This housing tilts between a robot's forearm cheeks, 52.6 mm apart, and carries the motor and reducer that roll the tool. From the tilt axis and mid-plane, a 40 × 52 × 7 mm bearing sits at each side with its outer face at 25 mm; the tilt reducer's cup ends 21 mm to the right, with a 23 mm boss, an 11 mm spigot and six M3 screws on a 17 mm circle, driving with up to 11 N m, and wires enter through a 32 mm hole on the left. Towards the tool, a 28 × 54 mm motor with a 14 mm pilot and four M2.5 screws on a 21 mm circle has its face at 27 mm, and a 50 mm reducer ring (six M3 on 44 mm) seats at 37, inside a 70 mm drum with a 56 mm bore and screws 18 mm sideways and 25 mm up and down. The reducer's generator has a 14.6 mm hub that reaches back to 33 mm; a key must reach its two set screws, at 35 mm, from outside, 45° below level on each side. The lead of a switch in the drum comes back through a 5 mm hole. A fixed stop pad, 33.3 mm behind the axis and 29 to 35 mm below it, must meet the underside, through a 0.8 mm cover, when the housing tilts 92° down. At 92° up the top must meet, through the same cover, a fixed 10 mm sleeve centred 38.3 mm behind the axis and 28.7 mm above it. Make 1,000 a year.

Two accurate axes cross at right angles here, and nearly every face is a seat. A casting would be machined almost all over, so the piece is milled from a 0.6 kg block of 6061-T6. The cutter must come from all six sides: the motor's slot needs square corners and so is cut from the rear, and the cover's blind holes lie above and below. That takes six set-ups on a plain mill, and fewer on one that turns the block.

It is a fork: two 10 mm cheeks, 30 mm apart, leave 1 mm on each side of the motor, and a 10 mm front wall carries motor and reducer. The rear is round, with 31.5 mm radius, and swings past the stop pad; the flat underside in front of the axis meets it at 92°, and the flat top meets the sleeve.

Each cheek takes its bearing from outside. On the right a boss rises to meet the tilt cup, with 6 mm of M3 thread and an 11 mm pilot; on the left a 34 mm window passes the wires.

At 50 mm wide, the front face cannot carry a full 56 mm ring. Four short arcs above and below centre the reducer ring on their inside and the drum on their outside.

The part in CadQuery (millimetres):

```python
"""Wrist housing."""

import math
import cadquery as cq

RIGHT, LEFT, FRONT, TOP = "XZ", "ZX", "YZ", "XY"  # the normal points out of that face
UNDER = cq.Plane(origin=(0, 0, 0), xDir=(1, 0, 0), normal=(0, 0, -1))
PRESS = 0.03
THREAD = {2: 0.4, 2.5: 0.45, 3: 0.5, 4: 0.7, 5: 0.8, 6: 1, 8: 0.5, 20: 1.5, 45: 0.75}  # M8, M20 and M45 are fine threads


def polar(r, angle):
    return r * math.cos(math.radians(angle)), r * math.sin(math.radians(angle))


def circle(pcd, count, first=0):
    return [polar(pcd / 2, first + 360 * k / count) for k in range(count)]


def corners(dx, dy, x=0, y=0):
    return [(x + i * dx / 2, y + j * dy / 2) for i, j in ((-1, -1), (1, -1), (1, 1), (-1, 1))]


SMALL = dict(od=50, pcd=44, n=6, cup=11, boss=23, bore=11, boss_pcd=17, boss_n=6)  # size 14, short cup
SMALL_MOTOR = dict(pilot=14, pcd=21)
B6808 = dict(od=52, w=7)
PITCH_SPLINE_Y = 32
WRIST_Y, WRIST_R = 25, 31.5
WRIST_X, ROLL_MOTOR_X, WRIST_GAP, WRIST_RELIEF, WRIST_WINDOW = 37, 27, 15, (48.5, 0.6), 34
GENERATOR_ROOM, LIP_D, LIP_H, LIP_Y = (28, 5), 56, 3, (4.5, 14)
KEY_SLOT = 4
KEY_SLOT_A = (225, 315)
KEY_SLOT_L = 40
ROLL_SCREWS = corners(36, 50)
ROLL_LEAD = (0, 27.5)
WRIST_COVER_SCREWS = [(20, -20), (20, 20)]
WRIST_TIE_AT = (4, 19.2)
BOSS_Y = PITCH_SPLINE_Y - SMALL["cup"]
MOTOR_X = WRIST_X - GENERATOR_ROOM[1]
# plane, height of the face, points, diameter, depth, kind
WRIST_HOLES = dict(
    output=(RIGHT, BOSS_Y, circle(SMALL["boss_pcd"], SMALL["boss_n"]), 3, 6, "tap"),
    pilot=(RIGHT, BOSS_Y, [(0, 0)], SMALL["bore"], 6, "ream"),
    spline=(FRONT, WRIST_X, circle(SMALL["pcd"], SMALL["n"]), 3, 7, "blind tap"),
    drum=(FRONT, WRIST_X, ROLL_SCREWS, 3, 8.5, "blind tap"),
    motor=(FRONT, MOTOR_X, circle(SMALL_MOTOR["pcd"], 4), 2.9, 5, "drill"),
    motor_pilot=(FRONT, MOTOR_X, [(0, 0)], SMALL_MOTOR["pilot"], 5, "ream"),
    lead=(FRONT, WRIST_X, [ROLL_LEAD], 5, WRIST_X - ROLL_MOTOR_X, "drill"),
    tie=(FRONT, WRIST_X, [WRIST_TIE_AT], 3, WRIST_X - ROLL_MOTOR_X, "tap"),
    cover_top=(TOP, WRIST_R, WRIST_COVER_SCREWS, 3, 6.2, "blind tap"),
    cover_under=(UNDER, WRIST_R, WRIST_COVER_SCREWS, 3, 6.2, "blind tap"),
)


def pins(plane, z, points, d, depth, above):
    """Cylinders that reach from above a face to a depth below it."""
    return (
        cq.Workplane(plane)
        .workplane(offset=z + above)
        .pushPoints(points)
        .circle(d / 2)
        .extrude(-(depth + above))
    )


def drill(body, *patterns):
    """Cuts hole patterns into the body."""
    for plane, z, points, d, depth, kind in patterns:
        body = body.cut(pins(plane, z, points, d, depth, 0.2))
        if kind == "blind tap":
            body = body.cut(pins(plane, z, points, d - THREAD[d], depth + 2 * THREAD[d], 0.2))
    return body


def bore(body, plane, z, *steps):
    """Cuts a stepped bore, (diameter, depth) by step, on the axis of a face."""
    for d, depth in steps:
        body = body.cut(pins(plane, z, [(0, 0)], d, depth, 5))
    return body


def wrist_lips():
    """Four arcs that centre the circular spline inside and the roll housing outside."""
    face = cq.Workplane("YZ", origin=(WRIST_X, 0, 0))
    ring = face.circle(LIP_D / 2).circle(SMALL["od"] / 2).extrude(LIP_H)
    middle = (LIP_Y[0] + LIP_Y[1]) / 2
    bands = (
        cq.Workplane("YZ", origin=(WRIST_X, 0, 0))
        .pushPoints([(-middle, 0), (middle, 0)])
        .rect(LIP_Y[1] - LIP_Y[0], LIP_D + 2)
        .extrude(LIP_H)
    )
    return ring.intersect(bands)


housing = (
    cq.Workplane("XZ")
    .moveTo(0, -WRIST_R)
    .lineTo(WRIST_X, -WRIST_R)
    .lineTo(WRIST_X, WRIST_R)
    .lineTo(0, WRIST_R)
    .threePointArc((-WRIST_R, 0), (0, -WRIST_R))
    .close()
    .extrude(WRIST_Y, both=True)
)
housing = housing.cut(
    cq.Workplane("XY", origin=(ROLL_MOTOR_X - 2 * WRIST_R, 0, 0))
    .box(2 * WRIST_R, 2 * WRIST_GAP, 2 * WRIST_R + 2, centered=(False, True, True))
)
for side in (RIGHT, LEFT):
    housing = bore(
        housing, side, WRIST_Y,
        (B6808["od"] - PRESS, B6808["w"]),
        (WRIST_RELIEF[0], B6808["w"] + WRIST_RELIEF[1]),
    )
housing = bore(housing, LEFT, WRIST_Y, (WRIST_WINDOW, WRIST_Y))
housing = housing.union(
    cq.Workplane(RIGHT)
    .workplane(offset=WRIST_GAP)
    .circle(SMALL["boss"] / 2)
    .extrude(BOSS_Y - WRIST_GAP)
)
housing = housing.union(wrist_lips())
housing = bore(housing, FRONT, WRIST_X, GENERATOR_ROOM)
for a in KEY_SLOT_A:
    housing = housing.cut(
        cq.Workplane("YZ", origin=(WRIST_X, 0, 0))
        .transformed(rotate=(0, 0, a))
        .rect(KEY_SLOT_L, KEY_SLOT, centered=(False, True))
        .extrude(-KEY_SLOT)
    )
housing = drill(housing, *WRIST_HOLES.values())

result = housing
```
